In an animatronic neck, an M6 ball stud screws sideways into an aluminium lug, and its ball must stand well clear of the lug. This part fills the gap on the stud. Distances are from the ball's centre, along the stud.

- Stud: hexagon 9.525 mm across flats, its shoulder at 11.5 mm, then M6 thread.
- Lug: flat face at 20.5 mm.
- A plate covers the stud 5.1 mm from its axis.
- Load: 50 N at the ball, across the stud, in either direction.
- The stud is tightened to 2 N·m, and the joint must not open under load.
- Dry indoor use. Two per neck, 200 a year.

The gap fixes the length at 9 mm; the diameter and material are open. The joint stays closed if the clamping stress exceeds the bending stress at the lug. At 2 N·m the stud pulls with about 1,670 N. A ring 9 mm outside with a 6.1 mm bore has 26 mm² of bearing face inside its 0.3 mm chamfer, so 64 MPa. The load bends it with 50 × 20.5 = 1,025 N·mm, or 24 MPa, so the face never opens.

A diameter of 9 mm also leaves 0.6 mm under the covering plate and stays within the stud's hexagon, so a spanner goes on freely. Stainless 303 matches the stud and keeps its length under the clamping force. The ring is turned, drilled and parted from bar, then faced to length, since that length places the ball.

CAD program (build123d, mm):

```python
"""Stud spacer. z = 0 is the end on the lug, 20.5 from the ball's centre; LUG_X and BALL_X are measured from the neck's middle."""

from build123d import *

EDGE = 0.3  # broken edges and small lead-ins
LUG_X = 30.5
BALL_X = 51
STUD_HEX_TO = 11.5
STUD_SPACER_D, STUD_SPACER_BORE = 9, 6.1
STUD_SPACER_L = BALL_X - STUD_HEX_TO - LUG_X
UP = (Align.CENTER, Align.CENTER, Align.MIN)
d = STUD_SPACER_D
bore = STUD_SPACER_BORE
height = STUD_SPACER_L
edge = EDGE

with BuildPart() as part:
    Cylinder(d / 2, height, align=UP)
    if edge:
        chamfer(part.edges().filter_by(GeomType.CIRCLE), edge)
    Hole(bore / 2)

result = part.part
```
